- Task: carry a servo's turn across to the crank of a drone's box release.
- All positions are from the shaft's servo end.
- Coupler on the servo: 6 mm bore, grips the first 8 mm; its M3 set screw stands at 4 mm.
- Nylon bearing: 6.2 mm bore, from 23 to 29.5 mm.
- Crank: 6.1 mm bore, from 30 to 36 mm; its M3 set screw stands at 33 mm.
- The crank must sit at a fixed angle to the coupler, with both set screws in line, and return to it after service.
- Torque 0.5 N m at most, swinging through 90 degrees.
- It must not slip if a set screw works slack.
- Open to rain and dust.
- One per aircraft, 200 a year.

Bright bar already has the diameter and surface that the coupler and the bearing need, so the shaft is a 36 mm length sawn from 6 mm stock. Stainless 303 stands the rain and drills easily. Torque is no problem: 0.5 N m gives about 12 MPa of shear in the plain bar.

What matters is slip. A set screw on a plain shaft holds by friction alone. I drill two flat-bottomed dimples, 3.1 mm across and 1.5 mm deep, at 4 and 33 mm. The screws stand in them and drive by their sides, even when slack. At 0.5 N m that is about 220 N on each screw.

Both dimples are drilled from the same side in one jig. They set the crank's angle and its position along the shaft, so nobody has to adjust either at assembly.

CAD program (CadQuery, mm):

```python
"""Release shaft."""

import cadquery as cq

CRANK_T = 6
AXLE_D = 6
AXLE_Y = -22
DIMPLE_D = 3.1
DIMPLE_DEPTH = 1.5
SHOULDER = 2
LATCH = (-20, 20)
HEAD_W = 8
CRANK_Y = LATCH[1] - HEAD_W / 2 - SHOULDER - CRANK_T
AXLE_L = CRANK_Y + CRANK_T - AXLE_Y
SET_Y = (AXLE_Y + 4, CRANK_Y + CRANK_T / 2)
SET_TIP = AXLE_D / 2 - DIMPLE_DEPTH

dimples = (
    cq.Workplane("YZ")
    .workplane(offset=SET_TIP)
    .pushPoints([(0, y - AXLE_Y) for y in SET_Y])
    .circle(DIMPLE_D / 2)
    .extrude(AXLE_D - SET_TIP)
)

shaft = cq.Workplane("XY").circle(AXLE_D / 2).extrude(AXLE_L).cut(dimples)

result = shaft
```
